In an assembly jig's gripper, a guided air cylinder lifts a yoke by 9 mm. This piece links the yoke to the cam that closes the fingers. It is swapped when another needle size is run. Datum: cylinder axis, top of the yoke, y rearward, lowered position.
- Yoke: M2.5 threads at (±7.5, 0), 2.5 mm dowel holes at (±3, 0).
- Cam: top face also at z = 0, y 15.5 to 25. M3 threads at (±5.5, 21.5), a 3 mm dowel standing up at (0, 21.5), a 2.5 mm dowel hole at (7, 17.8).
- An adjustable stop must land on a pad at (-25, 0), 10 below, and sets the finger opening.
- Below, between yoke and cam, a wall ends at z = -1.
- Neighbours at the end of the slide's stroke: x = 17 in front; x = 11 behind y = 24.
- Lift: 11 N, at most 20 N, acting at y = 17.
- Ten a year, handled by operators.

Yoke and cam tops are level, so a flat underside bridges them and clears the wall by 1 mm. The plate is 5 thick. At 20 N the bending at the yoke's edge is about 250 Nmm, under 3 MPa.

Stainless 303 suits a piece that is handled and swapped. It needs no coating, so reamed holes keep their size, and the stop screw's M3 thread, 5 mm long, stands repeated setting. The underside and all four dowel holes are milled in one set-up.

An arm reaches left to x = -30 for the stop screw. At the right the plate ends at x = 14 in front and 10.5 behind, short of both neighbours. Over the cam a boss adds 4.5 mm, so the 3 mm dowel is held over 9.5 mm and keeps the cam square. The yoke's screws are counterbored. Three short dowels are pressed into the underside and locate yoke and cam each time. Operators handle the plate at each change of needle size, and sharp edges could cut their fingers, so the outer edges of plate and boss are all broken by 0.3 mm.

CAD program (build123d, mm):

```python
"""Gauge plate. The change part for each needle size; it rides on the yoke and carries the cam, each on two dowels. Here y = 0 lies 4.5 mm behind the cylinder axis."""

from build123d import *

UP = (0, 0, 1)
DOWN = (0, 0, -1)
SIDES = (-1, 1)
CUT = Mode.SUBTRACT
CLEARANCE = {2: 2.4, 2.5: 2.9, 3: 3.4, 4: 4.5, 5: 5.5, 6: 6.6}
COUNTERBORE = {2.5: 5, 3: 6.2, 4: 7.6, 5: 9.5}
LEAD_IN, EDGE = 0.3, 0.3
DOWEL_D = 3
PRESS_FIT, SLIP_FIT = -0.02, 0.02  # reamed holes, against their dowels
DRIVE_T = 9
YOKE_SCREW_X = 7.5
GAUGE_T, GAUGE_LEFT, GAUGE_RIGHT, GAUGE_TAIL, GAUGE_REAR, GAUGE_SEAT = 5, -30, 14, 10.5, 20.5, 2.3
GAUGE_HAUNCH, GAUGE_HAUNCH_Y, GAUGE_FILLET = -18, 13, 2.2
GAUGE_PIN_D = 2.5
GAUGE_PIN_HOLE = 2.8
YOKE_PIN_X = 3
CAM_PIN = (7, 13.3)
BOSS_H, BOSS_FRONT, BOSS_BEVEL, OPENING_SCREW_X = 4.5, 4, 4.5, -25
NOTCH_D, NOTCH_H, NOTCH_DEPTH = 6, 2, 1.2
CAM_W = 19
CAM_SCREW_X = 5.5
CAM_SCREW_Y = 17


def facing(way, *points):
    """Work planes at these points that look the given way."""
    return Locations(*[Plane(point, z_dir=way) for point in points])


def rod(d, length, start=(0, 0, 0), way=UP, mode=Mode.ADD):
    with facing(way, start):
        Cylinder(d / 2, length, align=(Align.CENTER, Align.CENTER, Align.MIN), mode=mode)


def turned(*profile):
    """A solid of revolution about z through (diameter, z) points."""
    with BuildPart() as body:
        with BuildSketch(Plane.XZ):
            Polygon(*[(d / 2, z) for d, z in profile], align=None)
        revolve(axis=Axis.Z)
    return body.part


def shape(corners, plane=Plane.XY):
    """A sketch through corners (u, v), or (u, v, radius) where one is rounded."""
    with BuildSketch() as flat:
        Polygon(*[c[:2] for c in corners], align=None)
        for u, v, radius in (c for c in corners if len(c) == 3):
            fillet(flat.vertices().sort_by_distance((u, v, 0))[0], radius)
    return plane * flat.sketch


def slab(corners, plane, thickness, mode=Mode.ADD):
    extrude(shape(corners, plane), thickness, dir=plane.z_dir, mode=mode)


def hole(d, depth, lead=LEAD_IN):
    """A through hole with a lead-in at its mouth."""
    add(turned((0, 0), (d + 2 * lead, 0), (d, -lead), (d, -depth), (0, -depth)), mode=CUT)


def blind_hole(d, depth, core, beyond, point=0.3):
    """A tapped or reamed hole, and under it what is left of the drill's hole and point."""
    floor = depth + beyond
    add(turned((0, 0), (d + 2 * LEAD_IN, 0), (d, -LEAD_IN), (d, -depth), (core, -depth), (core, -floor), (0, -floor - point * core)), mode=CUT)


def reamed(d, depth):
    blind_hole(d, depth, round(d - 0.2, 1), 0.8)


def counterbored(d, seat, depth):
    add(turned((0, 0), (COUNTERBORE[d], 0), (COUNTERBORE[d], -seat), (CLEARANCE[d], -seat), (CLEARANCE[d], -depth), (0, -depth)), mode=CUT)


def level(points, z):
    return [(x, y, z) for x, y in points]


GAUGE_OUTLINE = [(GAUGE_LEFT, -DRIVE_T), (GAUGE_RIGHT, -DRIVE_T), (GAUGE_RIGHT, 0), (GAUGE_TAIL, 0, GAUGE_FILLET), (GAUGE_TAIL, GAUGE_REAR),
                 (-GAUGE_TAIL, GAUGE_REAR), (-GAUGE_TAIL, GAUGE_HAUNCH_Y, GAUGE_FILLET), (GAUGE_HAUNCH, 0, GAUGE_FILLET), (GAUGE_LEFT, 0)]
BOSS_OUTLINE = [(-CAM_W / 2 + BOSS_BEVEL, BOSS_FRONT), (CAM_W / 2 - BOSS_BEVEL, BOSS_FRONT), (CAM_W / 2, BOSS_FRONT + BOSS_BEVEL),
                (CAM_W / 2, GAUGE_REAR), (-CAM_W / 2, GAUGE_REAR), (-CAM_W / 2, BOSS_FRONT + BOSS_BEVEL)]
YOKE_SCREWS, YOKE_PINS = ([(x * s, -DRIVE_T / 2) for s in SIDES] for x in (YOKE_SCREW_X, YOKE_PIN_X))
GAUGE_PINS = [*YOKE_PINS, CAM_PIN]
NOTCH_Y = BOSS_FRONT + NOTCH_DEPTH - NOTCH_D / 2
CAM_SCREWS = [(CAM_SCREW_X * s, CAM_SCREW_Y) for s in SIDES]

# Outer edges are broken for the operators' fingers.
with BuildPart() as boss:  # starts inside the plate, so that the plate's broken rear edge leaves no groove under it
    slab(BOSS_OUTLINE, Plane.XY.offset(GAUGE_T / 2), GAUGE_T / 2 + BOSS_H)
    chamfer(boss.edges().filter_by(Axis.Z), EDGE)
    chamfer(boss.edges().group_by(Axis.Z)[-1], EDGE)

with BuildPart() as plate:
    slab(GAUGE_OUTLINE, Plane.XY, GAUGE_T)
    uprights = plate.edges().filter_by(Axis.Z)  # outside corners at the left, right and rear; the others are filleted
    chamfer(uprights.group_by(Axis.X)[0] + uprights.group_by(Axis.X)[-1] + uprights.group_by(Axis.Y)[-1], EDGE)
    rims = plate.edges().group_by(Axis.Z)
    chamfer(rims[0] + rims[-1], EDGE)
    add(boss.part)
    rod(NOTCH_D, NOTCH_H, (0, NOTCH_Y, GAUGE_T), UP, CUT)  # notch in the foot of the boss, round for the cutter
    with facing(UP, *level(YOKE_SCREWS, GAUGE_T)):
        counterbored(2.5, GAUGE_T - GAUGE_SEAT, GAUGE_T)
    with facing(UP, (OPENING_SCREW_X, -DRIVE_T / 2, GAUGE_T)):
        hole(3, GAUGE_T)
    with facing(UP, *level(CAM_SCREWS, GAUGE_T + BOSS_H)):
        hole(CLEARANCE[3], GAUGE_T + BOSS_H)
    with facing(DOWN, (0, CAM_SCREW_Y, 0)):
        hole(DOWEL_D + SLIP_FIT, GAUGE_T + BOSS_H)
    with facing(DOWN, *level(GAUGE_PINS, 0)):
        reamed(GAUGE_PIN_D + PRESS_FIT, GAUGE_PIN_HOLE)

result = plate.part
```
